A robot's fixed forearm is a hollow shell in two halves, closed round a flat steel bar. Design the half that faces the body. Depth runs from the elbow's axis to the finger tip; height is measured from the bar's body-side face, away from the body.

- The bar is 30 wide and ends at depth 107. This half bears on it at depths 45 and 92.
- The other half has bosses for 2.9 mm tapping screws at those depths, and at 190 (height 25) and 258 (height 35). The screws enter from the body side.
- The joint line rises from height −1 at depth 10 to 16 at 130 and 40 at 312.
- Half widths there: 34 at depth 10, 27 at 130, 33 at 235. Both ends close round, at −34 and 312.
- An M8 cap screw on the elbow's axis must stay reachable.
- A visitor presses down on the finger tip with 100 N.
- Left and right arms should share it: 2,000 a year.

The sculpted skin, the screw seats and 2,000 pieces a year all point to injection moulding. I use white ABS with a 2.5 mm wall and 2° of draft from the joint line.

All four screws lie on the shell's middle line and the outline is symmetrical about it, so one piece turned round serves the other arm.

Each screw goes down a 6.6 mm well to a 2.5 mm seat with a 3.4 mm hole, so its head sits below the skin. The first two seats press on the steel bar and clamp it against the other half.

An 18.4 mm hole over the elbow passes the M8 screw's 13 mm head and its key.

Beyond the bar the two shells carry the load alone. At depth 130 the finger-tip load gives 100 N × 182 mm = 18 N m, about 5 MPa in the pair taken as an ellipse.

The weak spot is where the shells hand that load to the bar. The two seats on it are only 47 mm apart, so they are pushed sideways with 100 N × 267 / 47 = 568 N at depth 92 and 468 N at depth 45. At depth 45 the seat stands on a hollow stub, 10 mm round and 11 mm tall, which 468 N would bend to about 60 MPa if it stood alone; ABS yields near 40. So cross ribs run from side wall to side wall, level with the seats: at depths 45 and 53 for the first seat, and at 84, 92 and 100 for the second. One passes through each stub. The two at the first seat, about 1.4 mm thick and 50 mm long, bend to only 468 N × 11 mm / 1,170 mm³ = 4.4 MPa. A rib at depth 37 would foul the touch sensor's lead, which passes the bar's edge there.

The ribs are 1.3 mm thick at the bar and, with 0.5° of draft, at most 1.5 mm at the foot. That is 60% of the wall, which keeps sink marks off the skin.

Seats and ribs are bonded to the bar with a structural acrylic made for ABS and zinc-plated steel: about 135 mm² at the first seat and 165 mm² at the second, loaded with under 4 MPa. The screws hold the joint while it cures. This half then stays on the bar for good; the four screws still free the other one.

The model, in build123d:

```python
"""Forearm inner. The elbow's axis is the x axis, and x grows away from the body: the bar's body-side face, height 0, lies at x = 213. Depth runs along -z."""

import math
from bisect import bisect
from functools import cache
from itertools import accumulate
from build123d import *

CLEAR = {3: 3.4, 4: 4.5, 5: 5.5, 6: 6.6, 8: 9}  # clearance holes by screw
PILOT, CORE_DRAFT = {2.9: 2.3, 4.2: 3.3}, -0.6  # cored holes for tapping screws narrow inward
SOCKET_END = 108
WALL = 2.5
UPPER_ARM = ((-52, 52, 156, 187, 2.4, 2.4, 170), (0, 52, 168, 208, 2.6, 2.4, 186), (60, 48, 182, 230, 3, 2.4, 204), (130, 42, 200, 248, 3, 2.4, 222),
             (200, 37, 219, 260, 3, 2.4, 238), (255, 34, 231, 265, 3, 2.8, 246), (290, 33, 234, 266, 3, 3, 249))
FOREARM = ((-34, 34, 196, 226, 3, 3, 211), (10, 34, 196, 227, 3, 3, 212), (70, 30, 203, 239, 3, 2.4, 221), (130, 27, 213, 247, 2.8, 2.4, 229),
           (190, 32, 220, 259, 2.2, 2.4, 238), (235, 33, 226, 265, 2.1, 2.4, 245), (275, 26, 234, 266, 2.1, 2.4, 250), (312, 17, 242, 264, 2.1, 2.4, 253))
ARM_ENDS = {UPPER_ARM: (52, 32), FOREARM: (34, 42)}
ARM_FACET = {UPPER_ARM: ((218, 15), (246, 135), (267, 265)), FOREARM: ((229, 5), (236.5, 80), (254, 165))}  # x, depth: the flat that carries the inlay
FOREARM_FRAME_X = 213
FOREARM_FRAME_T = 5
ARM_SCREWS = {UPPER_ARM: ((28, 62, 203), (-28, 62, 203), (22, 170, 231), (-22, 170, 231)), FOREARM: ((0, 45, FOREARM_FRAME_X), (0, 92, FOREARM_FRAME_X), (0, 190, 238), (0, 258, 248))}  # y, depth, x of the seat
ARM_SWING, FOREARM_SWING, ELBOW_DEPTH, BARREL_D = 12, 52, 255, 90
ARM_TUBE = 18
SPACER_D = 32
ELBOW_HEAD_HOLE = 18.4
ARM_WAY, ARM_WAY_D, ELBOW_WAY, ELBOW_WAY_D = -28, 8.3, 22, 7  # holes for the M8 socket at the shoulder, and for the touch sensor's 1.25 mm plug at the elbow
HANGING = Plane((0, 0, 0), x_dir=(0, 0, -1), z_dir=(1, 0, 0))  # rows: depth below the joint, half width, inner x, outer x, fullness in, out, x of the seam


def row_at(rows, x):
    """The row at x, on a curve that passes through the given rows and never overshoots them."""
    rates = [[(v - u) / (b[0] - a[0]) for u, v in zip(a, b)] for a, b in zip(rows, rows[1:])]
    slopes = [rates[0], *([2 * p * q / (p + q) if p * q > 0 else 0 for p, q in zip(a, b)] for a, b in zip(rates, rates[1:])), rates[-1]]
    k = min(max(bisect([r[0] for r in rows], x) - 1, 0), len(rows) - 2)
    h = rows[k + 1][0] - rows[k][0]
    t = (x - rows[k][0]) / h
    return [(1 + 2 * t) * (1 - t) ** 2 * a + t * (1 - t) ** 2 * h * p + t * t * (3 - 2 * t) * b + t * t * (t - 1) * h * q for a, b, p, q in zip(rows[k], rows[k + 1], slopes[k], slopes[k + 1])]


def laid(rows, wall, ends):
    """Rows at even steps, a wall further in. ends: the depths over which the first and last end close round; an open room runs 1 past its end."""
    first, last = rows[0][0] + (wall if ends[0] else -bool(wall)), rows[-1][0] - (wall if ends[1] else -bool(wall))
    fine = []
    for k in range(301):
        x = first + (last - first) * (1 - math.cos(math.pi * k / 300)) / 2
        row, on = row_at(rows, x), row_at(rows, x + 0.1)
        half, low, high = (row[i] - way * wall * math.hypot(1, (on[i] - row[i]) / 0.1) for i, way in ((1, 1), (2, -1), (3, 1)))
        into = max([0, *(1 - s / (depth - wall) for s, depth in zip((x - first, last - x), ends) if depth)])
        f, mid = math.sqrt(1 - 0.99 * into**2), row[6]
        fine.append((x, half * f, mid + (low - mid) * f, mid + (high - mid) * f, *row[4:]))
    run = [0, *accumulate(math.hypot(b[0] - a[0], max(abs(v - u) for u, v in zip(a[1:4], b[1:4]))) for a, b in zip(fine, fine[1:]))]
    count = 30 if any(ends) else 18
    spots = [(min(bisect(run, s := run[-1] * k / count) - 1, 299), s) for k in range(count + 1)]
    return [[u + (v - u) * (s - run[i]) / (run[i + 1] - run[i]) for u, v in zip(fine[i], fine[i + 1])] for i, s in spots]


def section(x, half, low, high, n_low, n_high, mid, slope, side):
    """The outline across a body. Fullness 2 is an ellipse, 3 nearly square; both halves lean in from mid by slope, the draft."""
    edges = []
    for rise, n in ((high - mid, n_high), (low - mid, n_low)):
        lean = min(slope * abs(rise), 0.6 * half)
        turns = [k * math.pi / 400 for k in range(401)]
        ups = [math.sin(t) ** (2 / n) if 0 < k < 400 else 0 for k, t in enumerate(turns)]
        fine = [Vector(x, (half - lean * r) * math.copysign(abs(math.cos(t)) ** (2 / n), math.cos(t)), mid + rise * r) for t, r in zip(turns, ups)]
        run = [0, *accumulate((b - a).length for a, b in zip(fine, fine[1:]))]
        spots = [(bisect(run, s := run[-1] * k / 12) - 1, s) for k in range(1, 12)]
        points = [fine[0], *(fine[i] + (fine[i + 1] - fine[i]) * ((s - run[i]) / (run[i + 1] - run[i])) for i, s in spots), fine[-1]]
        ways = [Vector(0, -lean, way * rise).normalized() * (run[-1] / 12) for way in (1, -1)]
        edges.append(Edge.make_spline(points, ways, parameters=list(range(13)), scale=False))
    return Wire([edges[side < 0], Edge.make_line((x, -half, mid), (x, half, mid))] if side else edges)


@cache
def body(rows, at, wall=0.0, side=0, ends=(0, 0), draft=0.0):
    """A smooth solid through rows, or with wall the room in it. side 1 or -1: only what lies above or below the widest line."""
    slope = math.tan(math.radians(draft))
    return Solid.make_loft([at * section(*r[:6], r[6] - side * (wall > 0), slope, side) for r in laid(rows, wall, ends)])


def leaving(solid, start, way=(1, 0, 0)):
    """Where a line from start along way last leaves the solid, and the normal there."""
    return max((hit for face in solid.faces() for hit in face.find_intersection_points(Axis(start, way))), key=lambda hit: hit[0].dot(Vector(way)))


def pin(start, way, d, length, draft=0.0):
    """A round boss, well or hole from start along way, growing by its draft."""
    plane, far = Plane(start, z_dir=way), d / 2 + length * math.tan(math.radians(draft))
    return Solid.make_cone(d / 2, far, length, plane) if draft else Solid.make_cylinder(d / 2, length, plane)


def end_face(solid, way):
    """The flat face that looks along way."""
    return max(solid.faces().filter_by(GeomType.PLANE), key=lambda face: face.normal_at().dot(Vector(way)))


def blended(shape, radius):
    """Rounds the edges along which a recess, a barrel or bosses break a body's curved skin."""
    return shape.solid().fillet(radius, [edge for skin in shape.faces().filter_by(GeomType.BSPLINE) for wire in skin.inner_wires() for edge in wire.edges()])


def across_y(y):
    """A sketch plane at y on which points are (x, z); it extrudes toward the front."""
    return Plane.XZ.offset(-y)


def beyond_facet(rows, less):
    """All that lies outside the bowed flat on a limb's outer side, moved in by less."""
    points = [(x - less, -depth) for x, depth in ARM_FACET[rows]]
    with BuildPart() as outside:
        with BuildSketch(across_y(80)):
            with BuildLine():
                ThreePointArc(*points)
                Polyline(points[2], (300, points[2][1] - 4 * less - 1), (300, points[0][1] + 4 * less + 1), points[0])
            make_face()
        extrude(amount=160)
    return outside.part


def barrel(wall=0.0):
    """The shoulder barrel, which grows from the upper arm's inner half into the torso."""
    start = SOCKET_END + wall
    cone = pin((start, 0, 0), (1, 0, 0), BARREL_D - 3 - 2 * wall, 110, 1.1)
    cone = cone.fillet(1.5 * WALL - wall, end_face(cone, (-1, 0, 0)).edges())
    return cone.split(Plane((180 + 1.5 * wall, 0, 0), z_dir=(1, 0, 0.3)), Keep.BOTTOM)


@cache
def arm_body(rows, side, wall=0.0):
    """The outer (1) or inner (-1) half of a limb as a solid, or the room in it."""
    half = body(rows, HANGING, wall, side, ARM_ENDS[rows], 2)
    if side > 0:
        return half.cut(beyond_facet(rows, wall))
    return blended(half.fuse(barrel(wall)), WALL / 2 + wall) if rows is UPPER_ARM else half


WELL_D = 6.6


def screw_wells(rows, grow=0.0):
    """The counterbores by which the screws reach their seats from the inner side."""
    return [pin((seat - WALL + grow, y, -depth), (-1, 0, 0), WELL_D + 2 * grow, 40, 0.7) for y, depth, seat in ARM_SCREWS[rows]]


SEAT_RIBS, SEAT_RIB_T, SEAT_RIB_DRAFT = (45, 53, 84, 92, 100), 1.3, 0.5  # depths, and thickness at the bar; none at 37, where the touch sensor's lead passes


def seat_rib(depth):
    """A cross rib from side wall to side wall, level with the seats on the bar and bonded to it like them. It grows toward the skin by its draft."""
    tip, foot = (SEAT_RIB_T / 2 + along * math.tan(math.radians(SEAT_RIB_DRAFT)) for along in (0, 20))
    with BuildPart() as rib:
        with BuildSketch(Plane.XZ):
            Polygon((FOREARM_FRAME_X, -depth - tip), (FOREARM_FRAME_X, tip - depth), (FOREARM_FRAME_X - 20, foot - depth), (FOREARM_FRAME_X - 20, -depth - foot), align=None)
        extrude(amount=40, both=True)
        add(arm_body(FOREARM, -1, WALL / 3), mode=Mode.INTERSECT)  # it ends within the wall
    return rib.part


rows = FOREARM
side = -1

seats = [(x + FOREARM_FRAME_T * (side > 0 and x == FOREARM_FRAME_X), y, -depth) for y, depth, x in ARM_SCREWS[rows]]
stubs = [pin(seat, (side, 0, 0), 6.2 if side > 0 else WELL_D + 3.4, 40, 0.7) for seat in seats]
with BuildPart() as half:
    add(arm_body(rows, side))
    add(arm_body(rows, side, WALL), mode=Mode.SUBTRACT)
    add([stub.cut(stub.cut(arm_body(rows, side, WALL / 2)).solids().sort_by(Axis.X)[-(side > 0)]) for stub in stubs] + [seat_rib(depth) for depth in SEAT_RIBS])
    if side > 0:
        add([pin(seat, (1, 0, 0), PILOT[2.9], leaving(arm_body(rows, side, WALL), seat)[0].X - seat[0] - 0.5, CORE_DRAFT) for seat in seats], mode=Mode.SUBTRACT)
    else:
        add(screw_wells(rows) + [pin(seat, (-1, 0, 0), CLEAR[3], 4) for seat in seats], mode=Mode.SUBTRACT)
    elbow = -ELBOW_DEPTH if rows is UPPER_ARM else 0
    if side < 0 or rows is FOREARM:
        add(pin((180, 0, elbow), (1, 0, 0), ELBOW_HEAD_HOLE if side < 0 and rows is FOREARM else SPACER_D + 0.4, 80), mode=Mode.SUBTRACT)
    if side < 0 and rows is UPPER_ARM:
        add([pin((SOCKET_END, 0, z), (1, 0, 0), d, 4) for z, d in ((0, ARM_TUBE + 0.4), (ARM_WAY, ARM_WAY_D))], mode=Mode.SUBTRACT)
    if side == (-1 if rows is UPPER_ARM else 1):
        bent = math.radians(FOREARM_SWING - ARM_SWING) * (rows is FOREARM)
        add([pin((200, y * math.cos(bent), elbow + ELBOW_WAY * math.sin(bent)), (1, 0, 0), ELBOW_WAY_D, 60) for y in (ELBOW_WAY, -ELBOW_WAY)], mode=Mode.SUBTRACT)

result = half.part
```
